Yearly need: 500. The panel closes the robot's rear below the top cover. Datum: outer face, mid width, floor; depths are inward.

- A slim upright camera at x = -40 has its front 16 mm deep and eyes at z = 86.5, 123.5 and 145.5. It needs a wide view and must not be touched when someone kicks the panel with 250 N. A hard buffer, 3.5 mm deep, stands at x = 0, z = 110.5.
- Charging contacts, 30 x 27 mm, face out at x = 0, z = 84 and 137.
- Lugs with M4 threads from below: x = ±62, 15.5 mm deep, 54 mm up, sloping 3°.
- A rail 46.5 mm deep has M4 threads at x = ±85, z = 220.
- A laser needs a clear groove 40 mm deep between z = 185 and 214.
- Casters sweep behind the outer thirds, up to z = 125.
- Two sonars at x = ±109, z = 83, 46 mm deep, look out past the casters, each turned 50° to its side. Their view must stay open.
- The ends are cut at 45°: from x = -190 beside the laser scanner and its round guard, and from x = 214 against a corner cover.

How far the camera sees through a narrow slot depends on how close the wall is. I sink the wall by 7 mm in a drop-shaped scoop, so its inner face is 5.5 mm from the camera. A 16 mm slot then gives about 40° to each side; without the scoop it would be 27°. Two slots, 32 and 44 mm long, serve the three eyes. A second scoop mirrors the first.

The panel is ABS, thermoformed to a 3.5 mm wall with 3° of draft, so the scoops come from the same tool; a router cuts edges and windows.

Against kicks, the wall rests on the buffer, and the turned-in lower edge is screwed to both lugs. That the 5.5 mm gap survives 250 N is still to be tested.

Above a ledge at z = 181 the panel steps back 43 mm for the laser. The radius at the groove's foot is 8 mm, which leaves 40.7 mm of depth at z = 185. A 12 mm radius would leave 38.5 mm there, and the full 40 mm only from 186.5 up; 9 mm would pass by 0.2 mm, too little for a formed wall. The outer parts of the lower edge rise to 142 mm over the casters and the sonars' view.

The part in build123d (millimetres):

```python
"""Rear skirt."""

import functools
from math import acos, atan2, cos, hypot, radians, sin, tan
from build123d import *

WIDTH = 580
CLEARANCE = 50
SWELL = 19  # the cover swells out over each scanner
HALF_W = WIDTH / 2 - SWELL
OPENING_R = 3
WALL = 3.5
EDGE_R = 8
LEDGE_Z, ARCH_Z, UPSTAND_Z, GROOVE, GROOVE_R, SKIRT_DRAFT = 183, 140, 230, 43, 8, 3  # GROOVE_R keeps the groove 40 deep down to z = 185
RETURN = [(28, 72), (12, 122)]  # depth and height of the turned-in lower edge, which narrows toward the arches
END_APRON = 104
END_ARCH_R = 62
APRON_R = 14
CORNER_CUT, SCANNER_CUT, LAND = 57, 81, 1.5  # the panels end at 45 degrees, so far from the corner
SKIRT_SCREW_Z = 220
END_SCREWS = (-85, 85)
STAY_IN = 15.5
END_LUG_Y = 62
PAD_Z, PAD_WINDOW = (84, 137), (33, 30)
SCOOP_TOP, SCOOP_FOOT, SCOOP_DEPTH = (56, 137, 31), (40, 78, 15), 7  # x, z, radius
REAR_CAMERA_Y, REAR_SLOT_W, REAR_SLOTS = 40, 16, [(134, 44), (87, 32)]  # z, length
STAY_SEAT = Pos(0, STAY_IN, CLEARANCE - 1 + (GROOVE - STAY_IN) * tan(radians(SKIRT_DRAFT))) * Rot(-SKIRT_DRAFT, 0, 0)


def scoop_outline(side, inset):
    """A drop, wide at the top."""
    (x0, z0, r0), (x1, z1, r1) = SCOOP_TOP, SCOOP_FOOT
    way, spread = atan2(z1 - z0, x1 - x0), acos((r0 - r1) / hypot(x1 - x0, z1 - z0))
    top = [(side * (x0 + (r0 - inset) * cos(way + a)), z0 + (r0 - inset) * sin(way + a)) for a in (spread, radians(180), -spread)]
    foot = [(side * (x1 + (r1 - inset) * cos(way + a)), z1 + (r1 - inset) * sin(way + a)) for a in (-spread, 0, spread)]
    with BuildSketch(Plane.XZ) as drop:
        with BuildLine():
            ThreePointArc(*top)
            Line(top[2], foot[0])
            ThreePointArc(*foot)
            Line(foot[2], top[0])
        make_face()
    return drop.sketch


@functools.cache
def skirt_form(half, apron, arch_r, wall, scoops=False):
    """The solid behind a skirt's outer face (wall = 0) or its inner face: apron, arches, ledge and upstand."""
    lean = radians(SKIRT_DRAFT)
    inset, back = wall / cos(lean) - wall * tan(lean), GROOVE + wall
    with BuildPart() as form:
        with BuildSketch(Plane.XZ.offset(-back)) as outline:
            right = [(apron - inset, CLEARANCE - 1 + inset), (apron - inset, ARCH_Z + inset), (half - inset, ARCH_Z + inset), (half - inset, LEDGE_Z - inset)]
            Polygon(*right, *[(-x, z) for x, z in reversed(right)], align=None)
            for (x, z), r in zip(right, (APRON_R - inset, arch_r + inset, APRON_R - inset, APRON_R - inset)):
                fillet([v for v in outline.vertices() if hypot(abs(v.X) - x, v.Y - z) < 0.01], r)
        extrude(amount=GROOVE, taper=SKIRT_DRAFT)
        fillet(form.edges().group_by(Axis.Y)[0], EDGE_R - wall)
        with Locations((0, back, ARCH_Z)):
            Box(2 * (half + 30 + wall), 10, 2 * (UPSTAND_Z - ARCH_Z + 25 + wall), align=(Align.CENTER, Align.MIN, Align.CENTER))
        fillet(form.faces().filter_by(Plane.XZ).sort_by(Axis.Y)[1].inner_wires()[0].edges(), GROOVE_R + wall)
        for side in (-1, 1) if scoops else ():
            grow = wall * tan(radians(22.5))
            loft([Pos(0, wall + depth, 0) * scoop_outline(side, depth - grow) for depth in (-1, SCOOP_DEPTH)], ruled=True, mode=Mode.SUBTRACT)
        if scoops:
            fillet([e for f in form.faces().filter_by(Plane.XZ).group_by(Axis.Y)[1] for e in f.edges()], 8 + wall)
            fillet([e for w in form.faces().filter_by(Plane.XZ).sort_by(Axis.Y)[0].inner_wires() for e in w.edges()], EDGE_R - wall)
    return form.part


def skirt_plan(half, hand):
    """What is left of a skirt seen from above; hand is the side of x on which its scanner stands."""
    a, b, deep = half - SCANNER_CUT, CORNER_CUT - half, GROOVE - 3
    return [(hand * x, y) for x, y in ((a - LAND, -5), (a - LAND, LAND), (a - deep, deep), (a - deep, 2 * deep), (b + deep, 2 * deep), (b + deep, deep), (b + LAND, LAND), (b + LAND, -5))][::hand]


@functools.cache
def skirt_shell(half, apron, arch_r, hand, screws, scoops=False):
    with BuildPart() as shell:
        add(skirt_form(half, apron, arch_r, 0, scoops))
        add(skirt_form(half, apron, arch_r, WALL, scoops), mode=Mode.SUBTRACT)
        with BuildSketch():
            Polygon(*skirt_plan(half, hand), align=None)
        extrude(amount=UPSTAND_Z, mode=Mode.INTERSECT)
        with BuildSketch(Plane.YZ):
            Polygon((RETURN[1][0], ARCH_Z + 20), *RETURN[::-1], (RETURN[0][0], 0), (2 * GROOVE, 0), (2 * GROOVE, ARCH_Z + 20), align=None)
        extrude(amount=half, both=True, mode=Mode.SUBTRACT)
        with BuildSketch(Plane.XZ):  # screw holes behind the cover's rim
            with Locations([(x, SKIRT_SCREW_Z) for x in screws]):
                Circle(2.75)
        extrude(amount=-2 * GROOVE, mode=Mode.SUBTRACT)
    return shell.part


with BuildPart() as skirt:
    add(skirt_shell(HALF_W, END_APRON, END_ARCH_R, -1, END_SCREWS, True))
    with BuildSketch(Plane.XZ):
        with Locations([(0, z) for z in PAD_Z]):
            RectangleRounded(*PAD_WINDOW, OPENING_R)
        for z, length in REAR_SLOTS:
            with Locations((-REAR_CAMERA_Y, z)):
                SlotOverall(length, REAR_SLOT_W, rotation=90)
    extrude(amount=15, both=True, mode=Mode.SUBTRACT)
    with Locations([Pos(x, 0, 0) * STAY_SEAT for x in (-END_LUG_Y, END_LUG_Y)]):  # screwed to the lugs from below
        Cylinder(2.75, 12, mode=Mode.SUBTRACT)

result = skirt.part
```
